Each pole of a 630 A breaker sits in an insulating cassette, split at its mid-plane. We need the left half, 40,000 a year. Positions are in mm from the rotor axis (up, forward); contents below the axis are those above, turned 180°.

- Rotor: 47 across, with 44 mm journals ending 16 mm from the mid-plane; turns 24°.
- Moving bridge: copper, 12 wide, through the rotor; reaches 46 from the axis and, when open, 25.5 forward.
- Bar: 24 to 61.8 up at 25.5 wide, then 24 wide; −22 to −14 forward.
- Horn: 25 wide, 24 to 52 up, −11.5 to −5 forward. It must touch the bar only below 31.5.
- Arc chute: 25.7 wide, 28.3 to 61.7 up, −4.9 to 26.3 forward.
- Right half: steps back 9 mm along an outer strip 2 mm wide.
- Rods: 6 mm, at (−26, 30.3) and (42, 34).
- Bay: 32.3 wide, ends 72.2 up; room from −26.3 to 30 forward above the axis, −30 to 26.3 below. Up to 15 up, the mechanism leaves only 26.3 forward. Only the rods' ears may stand further forward.
- Bay groove: 3.3 wide at 62 up, 18.1 from the mid-plane.
- Lower tubes: 28.4 x 11.9 at −22.2 forward for gas, 27.6 x 11.5 at 18 round the bar; both end at −68.2.
- Upper gas leaves upward.
- Arcs and hot copper inside; 8 kV impulse.

The half has to hold live copper in place and let arc gas out only at the ends. I compression-mould it in glass polyester (BMC), which does not soften beside hot copper. That process wants draft and no snaps, so four 3 mm rivets close the cassette. Their heads lie in recesses 2 mm deep, just below the surface.

The rim reaches 9 mm past the mid-plane and laps over the right half along chutes and bars, so no seam there leads straight out. Beside the rotor it only butts on the right half, and the rotor covers that seam. From 13 to 25 up at the front, and turned 180° at the back, the rotor leaves the wall bare, and a butt seam would let arc gas straight out of the chamber. So the step runs on along the sloping wall there, down to the rotor. That wall is about 3.3 mm thick, which gives the rim 1.8 mm at its edge; a 2.4 mm wall would leave it only 0.9 mm. The right half must match, or the seam still leads straight out. I ask its designer for the same sloping outer face, from 26.3 forward at 15.4 up to 30 forward at 19.9 up, and for the 9 mm step along it, behind a tongue 1.35 mm thick beside the chamber; both again turned 180° at the back. The side wall is 3 mm thick and carries the rotor's journal in a 44.3 mm hole.

A thin wall stands between bar and horn. It keeps them apart beyond the horn's foot, where a touch would short the current loop. The bar's pocket narrows at 62 mm and catches the bar's shoulder, so the bar cannot be pulled out.

Two 6 mm slots vent the upper chute. The lower one opens into its tube, which sits in a socket 4.2 mm deep. A 2 mm rib on the outside enters the bay's groove and blocks gas there. Two ears take the rods.

CAD program (CadQuery, mm):

```python
"""Left cassette half.

X is up and Y forward from the rotor axis. Z runs inward from the outer face; the mid-plane is at Z = 16.
The constants DUCT_Z, ROTOR_Y, ROTOR_Z, PIVOT_Y, PIVOT_Z and LOAD_Z are places in the breaker's case: Y up, Z forward.
"""

import cadquery as cq

DRAFT = 0.6
DUCT_Z = 10.85
ROTOR_Y, ROTOR_Z = 30, 33
CASSETTE_L, CASSETTE_V, WAIST, CASSETTE_W, CASSETTE_WALL, LAP, SEAL_U = 72, 30, 26.3, 16, 3, 9, 62
ROTOR_R = 23.5
JOURNAL_R = 22
ROD_D = 6
TIP = (10, 12, 2.5)
BAR_T, BAR_V, BAR_START = 8, 14, 24
HORN_V, HORN_T, HORN_HEEL, HORN_END = 2 * TIP[2], 6.5, 31.5, 52
CHEEK_T = 1.6
CHUTE_END = 62
RIVETS, RIVET_SINK = [(s * u, s * v) for s in (1, -1) for u, v in ((56.3, -9.3), (18.3, -21.6))], 2
PIVOT_Y = 32
PIVOT_Z = 61
AXIS = (ROTOR_Y - PIVOT_Y, ROTOR_Z - PIVOT_Z)
ALIGN = [(-28, 2.3), (40, 6)]

LOAD_Z = ROTOR_Z + BAR_V + BAR_T / 2
SLEEVE_SOCKETS = [(LOAD_Z - ROTOR_Z, 6.2, 2), (DUCT_Z - ROTOR_Z, 6.35, 1.6)]  # place, half height and wall


def opposite(corners):
    return [(-u, -v) for u, v in corners]


def drafted(profile, z0, z1, draft=DRAFT):
    """Extrudes a profile from z0 to z1, narrowing as it goes."""
    solid = profile.extrude(abs(z1 - z0), taper=draft)
    return (solid if z1 > z0 else solid.mirror("XY")).translate((0, 0, z0))


def prism(corners, z0, z1):
    return drafted(cq.Workplane("XY").polyline(corners).close(), z0, z1)


def block(x0, x1, y0, y1, z0, z1):
    return prism([(x0, y0), (x1, y0), (x1, y1), (x0, y1)], z0, z1)


def rounds(points, d, z0, z1, draft=DRAFT):
    """Round bosses or holes, d across at z0."""
    return drafted(cq.Workplane("XY").pushPoints(points).circle(d / 2), z0, z1, draft)


# The left half's rim laps over the right half along chutes, bars and sloping walls; behind the rotor's edge it only butts.
side = [(CASSETTE_L, -WAIST), (CASSETTE_L, CASSETTE_V), (19.9, CASSETTE_V), (15.4, WAIST)]
chamber = [(15, -9), (28, -9), (28, -HORN_V), (CASSETTE_L - 5, -HORN_V), (CASSETTE_L - 5, 26.7), (22, 26.7), (11, 18.7)]
ears = [(u - AXIS[0], v - AXIS[1]) for u, v in ALIGN]
body, rim, lined = side + opposite(side), CASSETTE_W + LAP, CASSETTE_WALL + CHEEK_T
bar = (-BAR_V - BAR_T - 0.3, 0.5 - BAR_V)

half = prism(body, CASSETTE_WALL, 0)
for u, v in ears:
    ear = (
        cq.Sketch()
        .polygon([(u - 10, 25), (u + 10, 25), (u + 5.5, v + 6), (u - 5.5, v + 6), (u - 10, 25)])
        .vertices(">Y")
        .fillet(4)
        .reset()
    )
    half = half.union(drafted(cq.Workplane("XY").placeSketch(ear), CASSETTE_WALL, 0))
half = half.union(block(SEAL_U - 1.5, SEAL_U + 1.5, 0.1 - WAIST, CASSETTE_V - 0.1, 0, -2))  # rib that keeps the gas out of the bay
half = half.union(prism(body, CASSETTE_WALL, rim))

end = CASSETTE_L - 2.2
rebate = [(12, -16), (21.7, -16), (21.7, -24), (end, -24), (end, 28.2), (21.5, 28.2), (10, 19.8)]  # follows the sloping wall into the rotor's bore
half = half.cut(prism(rebate + opposite(rebate), rim, CASSETTE_W))
half = half.cut(rounds([(0, 0)], 2 * ROTOR_R + 1.1, rim, CASSETTE_WALL))

pockets = [
    prism(chamber, rim, lined),
    # pockets of chute, horn and conductor
    block(27.9, CHUTE_END + 0.1, -HORN_V - 0.2, 26.7, rim, CASSETTE_WALL),
    block(BAR_START - 0.4, HORN_END + 0.5, -HORN_V - HORN_T - 0.5, 0.3 - HORN_V, rim, CASSETTE_WALL),
    block(BAR_START - 0.4, HORN_HEEL + 0.6, bar[0], -HORN_V, rim, CASSETTE_WALL),
    block(BAR_START - 0.4, CHUTE_END + 0.2, *bar, rim, CASSETTE_WALL),
    block(CHUTE_END - 2, 75, *bar, rim, CASSETTE_WALL + 0.7),
]
for pocket in pockets:
    half = half.cut(pocket).cut(pocket.rotate((0, 0, 0), (0, 0, 1), 180))

for v in (0, 16):  # vents at the upper end
    half = half.cut(block(CHUTE_END, 75, v, v + 6, rim, lined))
half = half.cut(block(-75, -CHUTE_END, -26.7, -17, rim, lined))  # gas port at the lower end, and sockets of the lower tubes
for v, high, z in SLEEVE_SOCKETS:
    half = half.cut(block(-75, 4.2 - CASSETTE_L, v - high, v + high, rim, z))

half = (
    half.cut(rounds([(0, 0)], 2 * JOURNAL_R + 0.3, CASSETTE_WALL, 0, 0))
    .cut(rounds(ears, ROD_D + 0.1, CASSETTE_WALL, 0, 0))
    .cut(rounds(RIVETS, 3.6, rim, RIVET_SINK))
    .cut(rounds(RIVETS, 5.8, 0, RIVET_SINK))
)

result = half
```
